- Carries one twelfth of 630 A, and of 20 kA for 4 s, from a fixed pin to a breaker's arm. Heights are from the contact's rear end, radii from its axis.
- Pin: 35 mm in diameter, silver plated, entering from the front to a height of 23 mm.
- Arm: silver-plated 28 mm neck from 4 to 13 mm high, with a 33 mm collar in front. The finger must hook behind the collar.
- Two rings, at 1.4 to 2.9 mm and 38.9 to 40.4 mm. Each reaches inward to radius 21 mm; slot floors at radius 24 mm stop the finger. Two fingers share a 6.0 mm slot and move singly.
- Four spring loops, 6 mm coils centred at radius 34 mm and heights 7, 15.5, 44.5 and 53 mm, each press with 14 to 17 N.
- On pin and neck, the finger must leave both slot floors.
- Height up to 65 mm; edges rounded.
- 360,000 a year.

This is a flat profile needed by the hundred thousand, so it is blanked from half-hard ETP copper strip, its contact edges are shaved, and it is silver plated to suit its mates. At 2.8 mm thick, two leave 0.4 mm of play in the slot.

The nose crest stands at radius 16.85 mm, so the pin lifts it 0.65 mm. The lug stands at 12.85 mm, so the neck lifts it 1.15 mm. Both lifts free the finger from the rings. A 45° ramp leads to the nose, which has a 4.5 mm radius. The lug's front face is square and holds behind the collar; its rear corner has a 4 mm lead-in.

A notch 3 mm deep straddles the front ring, and a step sits over the rear one. Round seats of 3.1 mm radius keep the springs at their heights. The narrowest section, from notch to seat, is 7.6 × 2.8 = 21 mm², or 2.5 A/mm² at 52.5 A.

The model, in CadQuery:

```python
"""Contact finger."""

from math import radians, sin, tan
import cadquery as cq

LENGTH = 59
EDGE_R = 0.3  # tumbled edges
RING_T = 1.5
REAR_RING_Z, RING_GAP = 1.4, 36
FRONT_RING_Z = REAR_RING_Z + RING_T + RING_GAP
BAND_R = 24  # floor of the rings' slots; the fingers rest on it
FINGER_T, BACK_R, BELLY_R = 2.8, 33, 21
FRONT_BORE = 33.7  # +-0.3; tulip 35: grips the 35 mm fixed contact
REAR_BORE = 25.7  # +-0.3; grips the 28 mm neck of the contact arm
NOSE_Z, NOSE_R, RAMP_ANGLE, RAMP_BLEND = 49.5, 4.5, 45, 9
LUG_Z, LUG_W, LUG_CORNER, LUG_ROOT = 5, 7.5, 1.5, 1  # square to the collar, which pulls the contact off the pin
LUG_LEAD_IN = 4  # radius of the rear corner; it starts outside the collar
SEAT_R, SEAT_DEPTH = 3.1, 1.9
CORNER_R, SMALL_R = 2, 0.5
NOTCH_W, END_PLAY, NOTCH_CORNER = 2.7, 0.4, 0.2  # notch for the front ring, step for the rear one
SPRING_Z = (7, 15.5, 44.5, 53)


def finger_profile():
    """x is the distance from the contact's axis, y the height."""
    slope = tan(radians(RAMP_ANGLE))
    apex = FRONT_BORE / 2 + NOSE_R - NOSE_R / sin(radians(RAMP_ANGLE))
    step = REAR_RING_Z + RING_T + END_PLAY
    notch = FRONT_RING_Z - END_PLAY
    corners = [
        (BAND_R, 0, SMALL_R), (BACK_R, 0, CORNER_R), (BACK_R, LENGTH, CORNER_R),  # heel and back
        (apex + (LENGTH - NOSE_Z) / slope, LENGTH, RAMP_BLEND), (apex, NOSE_Z, NOSE_R),  # ramp and nose
        (BELLY_R, NOSE_Z - (BELLY_R - apex) * slope, CORNER_R),
        (BELLY_R, notch + NOTCH_W, SMALL_R), (BAND_R, notch + NOTCH_W, NOTCH_CORNER),  # notch
        (BAND_R, notch, NOTCH_CORNER), (BELLY_R, notch, SMALL_R),
        (BELLY_R, LUG_Z + LUG_W, CORNER_R), (REAR_BORE / 2, LUG_Z + LUG_W, LUG_CORNER),  # lug
        (REAR_BORE / 2, LUG_Z, LUG_LEAD_IN), (BELLY_R, LUG_Z, LUG_ROOT),
        (BELLY_R, step, SMALL_R), (BAND_R, step, NOTCH_CORNER),  # step
    ]
    points = [corner[:2] for corner in corners]
    profile = cq.Sketch().polygon(points + points[:1])
    for x, y, radius in corners:
        profile.reset().vertices(cq.selectors.NearestToPointSelector((x, y, 0))).fillet(radius)
    lips = cq.selectors.BoxSelector(
        (BACK_R - 0.1, SPRING_Z[0] - SEAT_R, -1), (BACK_R + 0.1, SPRING_Z[-1] + SEAT_R, 1)
    )
    return (
        profile.reset()
        .push([(BACK_R - SEAT_DEPTH + SEAT_R, z) for z in SPRING_Z])
        .circle(SEAT_R, mode="s")
        .reset()
        .vertices(lips)
        .fillet(SMALL_R)  # lips of the seats
        .reset()
    )


finger = (
    cq.Workplane("XZ")
    .placeSketch(finger_profile())
    .extrude(FINGER_T / 2, both=True)
    .faces("|Y")
    .edges()
    .fillet(EDGE_R)
)

result = finger
```
